Design the front fairing of a 200 mm diameter underwater vehicle that cruises at 1.5 m/s and may reach 3 m/s. Twenty are needed a year.

Stations run forward from the seam with the next shell; angles run from the vehicle's top toward starboard.

- The next shell has a 192 mm bore and 5.5 mm holes for M5 screws, 7 mm behind the seam at 45, 135, 225 and 315°.
- A 6 mm round rib on its bore, at 150° and from 7.5 to 15 mm behind the seam, must allow one fitting position only.
- A 175 mm bracket disc, 10 mm thick, sits from station 4 to 14. It has radial M4 threads at station 9, at 68, 180 and 292°.
- On the bracket stand a sonar, 72 mm diameter to station 104, and foam, 168 mm diameter to station 64. Contents weigh about 1.5 kg.
- The sonar looks forward through the fairing, with water on both sides.
- The space floods at launch, keeps hardly any air and drains on recovery.

Because the space floods, depth puts no load on the skin. At 3 m/s the water presses with only 0.5 × 1025 × 3² = 4.6 kPa. A 4 mm wall is enough, and it keeps little material in front of the sonar.

The double curve would need a mould in laminate. At 20 a year I print it in PA12, then fill and paint it. The profile runs 190 mm from the seam to a round tip and leaves room round the foam's front edge.

A 191.6 mm spigot, 15 mm long, enters the next shell. Its 8 mm wall gives the four M5 heat-set inserts their depth. A 6.5 mm notch at 150° meets the rib.

Inside, the 175.6 mm bore ends in a 3 mm ledge at station 14, so the bracket seats endwise and its three countersunk M4 screws only hold it. At station 58 a 5 mm hole on top lets out all but a few millilitres of air, which stay under the slightly higher roof behind it, and three 10 mm holes in the belly let water in and out.

CAD program (build123d, mm):

```python
"""Nose; z runs forward from the seam, x toward the vehicle's top and y to starboard."""

import math
from build123d import *

HULL_D = 200
SHELL_WALL = 4
SHELL_ID = HULL_D - 2 * SHELL_WALL
SPIGOT_D = SHELL_ID - 0.4  # whatever enters a shell
SPIGOT_ID = SPIGOT_D - 16
SEAM_SCREW = 7  # from a shell's edge to its large screws
CLOCK_ANGLE = 150
CLOCK_NOTCH_D = 6.5
CLOCK_L = 8
DIAGONAL = range(45, 360, 90)
NOSE_L = 190
NOSE_SPIGOT = 15
NOSE = [(100, 0), (96, 45), (86.5, 84), (72.5, 120), (55.5, 149), (37, 171), (19, 185), (0, NOSE_L)]  # radius, z from its seam
BRACKET_AT, BRACKET_T, BRACKET_SCREWS = 4, 10, (68, 180, 292)
NOSE_VENT = 58
VENT_D = 10
CLEAR = {2: 2.4, 3: 3.4, 4: 4.5, 5: 5.5, 6: 6.6}
SUNK_HEAD = 2.24  # ISO 10642: head diameter over thread
INSERT_L = {4: 6, 5: 7}


def circle_of(r, z, angles, facing=1):
    """Places on a bolt circle; their z points along the axis, or against it."""
    return [Rot(0, 0, a) * Pos(r, 0, z) * Rot(0 if facing > 0 else 180, 0, 0) for a in angles]


def radial(r, z, angles):
    """Places round the axis; their z points outward and their x along the axis."""
    return [Rot(0, 0, a) * Location(Plane((r, 0, z), x_dir=(0, 0, 1), z_dir=(1, 0, 0))) for a in angles]


def turned(outline):
    """Half section of a turned outline."""
    with BuildSketch(Plane.XZ) as half:
        Polygon(*[(d / 2, z) for d, z in outline], align=None)
    return Plane.XZ * half.sketch_local


def through(d, depth):
    return [(0, 2), (d, 2), (d, -depth), (0, -depth)]


def sunk(m, depth):
    head = SUNK_HEAD * m
    return [(0, 2), (head + 1.2, 2), (head + 1.2, 0.6), (CLEAR[m], (CLEAR[m] - head) / 2), (CLEAR[m], -depth), (0, -depth)]


def insert_hole(m):
    return through(m + 1, INSERT_L[m])[:3] + [(CLEAR[m], -INSERT_L[m]), (CLEAR[m], -INSERT_L[m] - 3), (0, -INSERT_L[m] - 3)]


def holes(outline, places):
    """Cuts one hole at each place of the piece being built."""
    tool = Solid.revolve(turned(outline).face(), 360, Axis.Z)
    add([p * tool for p in places], mode=Mode.SUBTRACT)


def clock_notch(z, facing):
    """The mouth of the notch in a spigot that ends at z."""
    return circle_of(SHELL_ID / 2, z, [CLOCK_ANGLE], facing)


def inset(rows, wall):
    """The rows (radius, z) of a shell's skin, moved inward by its wall."""
    out = []
    for k, (r, z) in enumerate(rows):
        (r0, z0), (r1, z1) = rows[max(k - 1, 0)], rows[min(k + 1, len(rows) - 1)]
        run = math.hypot(r1 - r0, z1 - z0)
        out.append((r - wall * (z1 - z0) / run, z + wall * (r1 - r0) / run) if r else (0, z - wall))
    return out


NOSE_NOTCH = clock_notch(-NOSE_SPIGOT, -1)
NOSE_INSERTS = radial(SPIGOT_D / 2, -SEAM_SCREW, DIAGONAL)
NOSE_SMALL = radial(HULL_D / 2 - 0.3, BRACKET_AT + BRACKET_T / 2, BRACKET_SCREWS)

seat, room = BRACKET_AT + BRACKET_T, inset(NOSE, SHELL_WALL)[1:]
with BuildPart() as nose:
    with BuildSketch(Plane.XZ):
        with BuildLine():
            Spline(NOSE, tangents=[(0, 1), (-1, 0)])
            Line(NOSE[-1], room[-1])
            Spline(room, tangents=[(-0.17, 1), (-1, 0)])
            Polyline(room[0], (SHELL_ID / 2 - 1.5, seat + 12), (SPIGOT_ID / 2 - 3, seat + 3), (SPIGOT_ID / 2 - 3, seat), (SPIGOT_ID / 2, seat),
                     (SPIGOT_ID / 2, -NOSE_SPIGOT), (SPIGOT_D / 2 - 1, -NOSE_SPIGOT), (SPIGOT_D / 2, 1 - NOSE_SPIGOT), (SPIGOT_D / 2, 0), NOSE[0])
        make_face()
    revolve(axis=Axis.Z)
    holes(insert_hole(5), NOSE_INSERTS)
    holes(through(CLOCK_NOTCH_D, CLOCK_L), NOSE_NOTCH)
    holes(sunk(4, 14), NOSE_SMALL)
    holes(through(5, 14), radial(HULL_D / 2, NOSE_VENT, [0]))
    holes(through(VENT_D, 14), radial(HULL_D / 2, NOSE_VENT, [165, 180, 195]))  # flood holes

result = nose.part
```
